A pool robot's hull floods, so this part and a partner carry much of its 4.74 kg; 10,000 are needed a year. It fills the starboard pontoon up to z 70 and y 233 (x from the centreline, y forward from midlength, z from the keel). The hollow runs from x 151 to 206 aft and 233 forward, floor z 2.5, at the front 15. A ledge fills it to x 160 below z 32.5 forward of y −59, rising to z 36 beyond y 205, and a tunnel to z 40 between y −174 and −62.

Posts 9 to 17 mm thick rise at (176, −45), (209, 105), (214, 200), (194, −262) and (193, −232), and drains at (178, −183) and (178, 191). A motor case of 18.3 mm radius lies at x 178, z 66, y 127 to 198, its lugs reaching z 41 at the aft end. Gears ahead reach z 48; a fork at y −236 to −189 reaches z 55. An 8 mm connector rests at x 196, z 70, y 58 to 92. The deck's underside is at z 123 to 128 near x 166, y 25.

Since the hull floods, every bit of hollow I leave empty costs lift. The shape follows the pontoon's inside, ledge and tunnel included, 0.3 mm clear of the side walls and at least 0.5 mm clear of the posts. Sawing that from block would take many cuts, so it is moulded from closed-cell polystyrene beads, which take up hardly any water.

Foam under water pushes upward. A hump at y −6 to 56 rises to the deck's underside and holds the float down on the keel.

Bays are sunk from above: to z 47 for the motor, z 39 for its lugs, z 44 for the forward gears and z 53 for the aft fork. Most of their walls lean 3.4 degrees for release. Each gear or fork bay takes in a drain, so no water stands there once the robot is lifted out. A slot 7.4 mm wide pinches the 8 mm connector and needs no clip.

The part in CadQuery (millimetres):

```python
"""Starboard float."""

import math
import cadquery as cq

SEAM, WALL = 72, 2.5
SIDE_X, SIDE_FLARE, CHANNEL_X = 222.5, 0.055, 148  # the hull widens toward the bow
STERN_Y, BOW_Y = -277, 285
SIDE_DRAFT = 0.04
END_DRAFT = 0.025
CHANNEL_DRAFT = 0.02
SHUT_DRAFT = 0.06  # on walls that run on into a face where the mould's halves shut on each other
CORNER_R, GROOVE_R = 1.25, 1  # inside corners: between walls, and in the tray's groove
BOW_CORNER_R, STERN_CORNER_R, KEEL_R = 28, 12, 7
SWEEP_Y, SWEEP_R = 175, 142  # the keel sweeps up to the bow
CREST_Z = 157
SPINE_X, SPINE_Z, DECK_FALL, DECK_DISH = 33, 128.4, 0.087, 0.035
TOWERS = [(176, -45, 111), (209, 105, 120), (214, 200, 113)]  # screw towers: x, y, top
FLOAT_Z, FLOAT_END, FLOAT_GAP, FLOAT_HUMP = 70, 233, 0.3, ((153, 180), (-6, 56))  # foam fills each pontoon, and a hump bears against the deck
BOW_BAY_Z, STERN_BAY_Z, MOTOR_BAY_Z = 44, 53, 47  # floors of the foam's bays for gears and motor
DRAINS, DRAIN_D = [(178, -183), (178, 191), (172, 243)], 5  # water that gets into a pontoon runs out at its keel
WHEEL_H = 22
BOW_WHEEL, STERN_WHEEL = (218, 262, 98), (194, -262, 76)
SLEEVE_Z = (6, 8.5, WHEEL_H + 0.4, 29)
MODULE = 1.25
SPUR_TEETH = 27
BEVEL_TOE = 6.5
AXLE_Z, REAR_Y, FRONT_Y = 66, -220, BOW_WHEEL[1] - MODULE * SPUR_TEETH
END_PLAY = 0.2
MOTOR_X = 178
MOTOR_SHAFT = 24
CASE_LONG = 68
CASE_LUG_R = 21
FOOT_X = 193.4
FOOT_AHEAD = 12
FOOT_Z = 56
LINK_AT = (-18, 4, -106)
LINK_D = 8
LINK_LONG = (20, 14)
IDLER_POST_Z = STERN_WHEEL[2] + SLEEVE_Z[0] - END_PLAY
PANEL_T = 3
LEDGE_T = 2
TRAY_Y = (-56, 240)
TRAY_Z = (7, 29.5)
GROOVE_X = 157
GROOVE_Z = (27.3, 30)
TRAY_LATCH_Y = 225
TRAY_BARB = 2.1
TRAY_BARB_RUN = 2.3
MOUTH_Z = 33.6
DRAWER_Y = -118
DRAWER_W = 100
DRAWER_Z = (3, 36.5)
DRAWER_EAR = 2.5
FACE_T = 3.2


def facet(x, y, z, *normal):
    return cq.Plane(origin=(x, y, z), normal=normal)


FIELD = facet(SPINE_X, 0, SPINE_Z, -DECK_DISH, DECK_FALL, 1)
MOTOR_FACE = BEVEL_TOE + MOTOR_SHAFT
MOTOR_Y = FRONT_Y - MOTOR_FACE  # the front motor lies to starboard
FEET = [(FOOT_X, FRONT_Y + FOOT_AHEAD), (FOOT_X, REAR_Y - FOOT_AHEAD)]
FACE_BACK = SIDE_X + SIDE_FLARE * DRAWER_Y - SIDE_DRAFT * (SEAM - DRAWER_Z[1]) - FACE_T


def block(x, y, z, draft=0.0):
    """A block between pairs of limits, whose sides spread by draft for each mm of height."""
    long, wide, grow = abs(x[1] - x[0]), abs(y[1] - y[0]), 2 * draft * (z[1] - z[0])
    return (
        cq.Workplane(origin=(sum(x) / 2, sum(y) / 2, z[0]))
        .rect(long, wide)
        .workplane(offset=z[1] - z[0])
        .rect(long + grow, wide + grow)
        .loft(ruled=True)
    )


def post(x, y, z, d, draft):
    """An upright round post, d across at z[0], that spreads by draft on the way to z[1]."""
    high = abs(z[1] - z[0])
    return cq.Solid.makeCone(d / 2, d / 2 + draft * high, high, cq.Vector(x, y, z[0]), cq.Vector(0, 0, z[1] - z[0]))


def outline(path, corners, radii):
    """A closed outline on a workplane, each corner rounded by its own radius."""
    points = [cq.Vector(*at) for at in corners]
    for k, (at, r) in enumerate(zip(points, radii)):
        back = (points[k - 1] - at).normalized()
        ahead = (points[(k + 1) % len(points)] - at).normalized()
        half = back.getAngle(ahead) / 2
        start, end = at + back * (r / math.tan(half)), at + ahead * (r / math.tan(half))
        path = path.lineTo(start.x, start.y) if k else path.moveTo(start.x, start.y)
        if r:
            middle = at + (back + ahead).normalized() * (r / math.sin(half) - r)
            path = path.threePointArc((middle.x, middle.y), (end.x, end.y))
    return path.close()


def outside_corners(part, where):
    """The edges whose middle passes the test, and whose faces meet at over 50 degrees in an outside corner."""
    solid = part.val()

    def outside(edge):
        p = edge.positionAt(0.5)
        if edge.Length() <= 0.01 or not where(p):
            return False
        normals = [face.normalAt(p) for face in edge.ancestors(solid, "Face").Faces()]
        if len(normals) != 2:
            return False
        a, b = normals
        return a.cross(b).Length > 0.77 and not solid.isInside(p + (a - b) * 0.01)

    return part.edges().filter(outside)


def channel_x(z):
    return CHANNEL_X + CHANNEL_DRAFT * (SEAM - z)


def pontoon_body(t):
    """The starboard pontoon, t under the skin."""
    plans = []
    for z, flare in ((-5, 46), (SEAM + 2 * t, 20)):
        d = SEAM - z
        aft, fore, x = STERN_Y + t + END_DRAFT * d, BOW_Y - t - END_DRAFT * d, channel_x(z) + t
        corners = [(x, aft), *((SIDE_X - t - SIDE_DRAFT * d + SIDE_FLARE * y, y) for y in (aft, fore)), (x, fore)]
        radii = [r - t for r in (10, STERN_CORNER_R, BOW_CORNER_R, flare)]
        plans.append(outline(cq.Workplane(origin=(0, 0, z)), corners, radii).val())
    hull = cq.Workplane(obj=cq.Solid.makeLoft(plans, True))

    r = SWEEP_R - t
    middle, end = ((SWEEP_Y + r * math.sin(a), t + r * (1 - math.cos(a))) for a in (math.radians(29), math.radians(58)))
    profile = (
        cq.Workplane("YZ")
        .moveTo(SWEEP_Y, t)
        .threePointArc(middle, end)
        .lineTo(end[0], 99)
        .lineTo(-300, 99)
        .lineTo(-300, t)
        .close()
        .extrude(300)
    )
    hull = hull.intersect(profile)
    return (
        hull.edges()
        .filter(lambda e: max(v.Z for v in e.Vertices()) < 60 and abs(e.Center().y - SWEEP_Y) > 0.01)
        .fillet(KEEL_R - t)
    )


def drawer_mouth(t):
    """The recess in the starboard side that takes the ears of the drawer's face."""
    half, top = DRAWER_W / 2 + DRAWER_EAR + 0.5 + t, DRAWER_Z[1] + 0.8 + t
    back = facet(FACE_BACK - 0.8 - t, DRAWER_Y, top, 1, -SIDE_FLARE, -0.012)
    return block((200, 235), (DRAWER_Y - half, DRAWER_Y + half), (top, -5), -0.012).intersect(
        cq.Workplane(back).rect(400, 400).extrude(200)
    )


def drawer_way(t):
    """The drawer runs through the starboard pontoon."""
    half, top = DRAWER_W / 2 + 0.3, DRAWER_Z[1] + 0.4
    way = block((140, 235), (DRAWER_Y - half - t - 0.3, DRAWER_Y + half + t + 0.3), (top + t + 0.4, -5), -0.012)
    return way.union(drawer_mouth(t))


def tray_way(t):
    """The channel wall steps back under the tray's groove. Toward the bow the groove's roof rises, and dips again to the ridge that the tray's latch clicks behind."""
    ridge, low = TRAY_LATCH_Y + 2.1, TRAY_Z[1] + 0.4
    flank = (MOUTH_Z - low) * TRAY_BARB_RUN / TRAY_BARB
    roof = [(-99, GROOVE_Z[1]), (ridge - 22, GROOVE_Z[1]), (ridge - 9, MOUTH_Z), (ridge - flank, MOUTH_Z), (ridge, low), (ridge + 1, low), (ridge + 11, MOUTH_Z), (320, MOUTH_Z)]
    radii = [0, 1.4, 1.5 + t, 1.5 + t, 1.4, 1.4, 1.5 + t, 0, 0, 0]
    over = outline(
        cq.Workplane("YZ", origin=(130, 0, 0)), [*((y, z + t) for y, z in roof), (320, 45), (-99, 45)], radii
    ).extrude(40)
    step = t - CHANNEL_DRAFT * (40 - GROOVE_Z[1])
    way = block((140, GROOVE_X + step), (TRAY_Y[0] - step, 301), (40, -5), -CHANNEL_DRAFT).cut(over)
    return outside_corners(way, lambda p: p.x > GROOVE_X - 1 and p.y < BOW_Y and p.z > 0).fillet(GROOVE_R + t)


def pontoon_form(t):
    form = pontoon_body(t)
    for way in (tray_way(t), drawer_way(t)):
        form = form.cut(way)
        # the hollow's edges are the moulding's inside corners, and the foam follows them
        form = outside_corners(form, lambda p: p.z < SEAM - 20).fillet(CORNER_R + WALL - t)
    return form


def posts():
    """The hollow posts that rise from the keel: x, y, top, diameter at the top."""
    return [*((x, y, z + 1.5, 12.6) for x, y, z in TOWERS), (*STERN_WHEEL[:2], IDLER_POST_Z, 10.6), *((x, y, FOOT_Z - 10, 8.6) for x, y in FEET)]


def drains():
    return [post(x, y, (MOTOR_BAY_Z + 10, -2), DRAIN_D, 0.02) for x, y in DRAINS]


def float_bays():
    """What is sunk into a float from above: bays for both forks, each with a drain in its floor, for the motor and the lugs of its cap, and a slot that pinches the connector."""

    def behind(*z):
        return sorted(MOTOR_Y + v for v in z)

    def sunk(x, y, floor, draft=SHUT_DRAFT):
        return block(x, y, (floor, FLOAT_Z + 1), draft)

    x, link, tower = MOTOR_X - LINK_AT[0], LINK_D / 2 - 0.3, TOWERS[1]
    return [
        sunk((x - 5, tower[0] + 9), (tower[1] - 10, tower[1] + 10), MOTOR_BAY_Z),  # the front motor's bay takes in a tower
        sunk((140, 240), (DRAINS[1][1] - DRAIN_D, 245), BOW_BAY_Z),
        sunk((140, 240), (REAR_Y - FOOT_AHEAD - 6, DRAINS[0][1] + DRAIN_D), STERN_BAY_Z),
        sunk((140, MOTOR_X + 20), behind(12, -CASE_LONG - 30), MOTOR_BAY_Z),
        sunk((MOTOR_X - 6, MOTOR_X + 6), behind(11 - CASE_LONG, -CASE_LONG - 8), AXLE_Z - CASE_LUG_R - 6),
        sunk((x - link, x + link), behind(-CASE_LONG - 20, LINK_AT[2] - sum(LINK_LONG) - 16), AXLE_Z + LINK_AT[1] - LINK_D / 2, 0.02),
    ]


foam = (
    pontoon_form(WALL + FLOAT_GAP)
    .translate((0, 0, -FLOAT_GAP))
    .intersect(block((100, 300), (-300, FLOAT_END - 1.4), (0, FLOAT_Z), 0.02))
    .union(block(*FLOAT_HUMP, (FLOAT_Z, CREST_Z), -0.02))
    .cut(cq.Workplane(FIELD).workplane(offset=-PANEL_T - 0.1 - LEDGE_T).rect(1000, 1000).extrude(100))
)
sockets = [post(x, y, (max(z, FLOAT_Z), -1), d + 1, 0.02) for x, y, z, d in posts() if y < FLOAT_END]
for tool in [*float_bays(), *sockets, *drains()[:2]]:
    foam = foam.cut(tool)
foam = foam.cut(block((STERN_WHEEL[0] - 4, 220), (-290, STERN_WHEEL[1] + 6), (FLOAT_Z, -1), 0.02))  # the corner behind the idler's post

result = foam
```
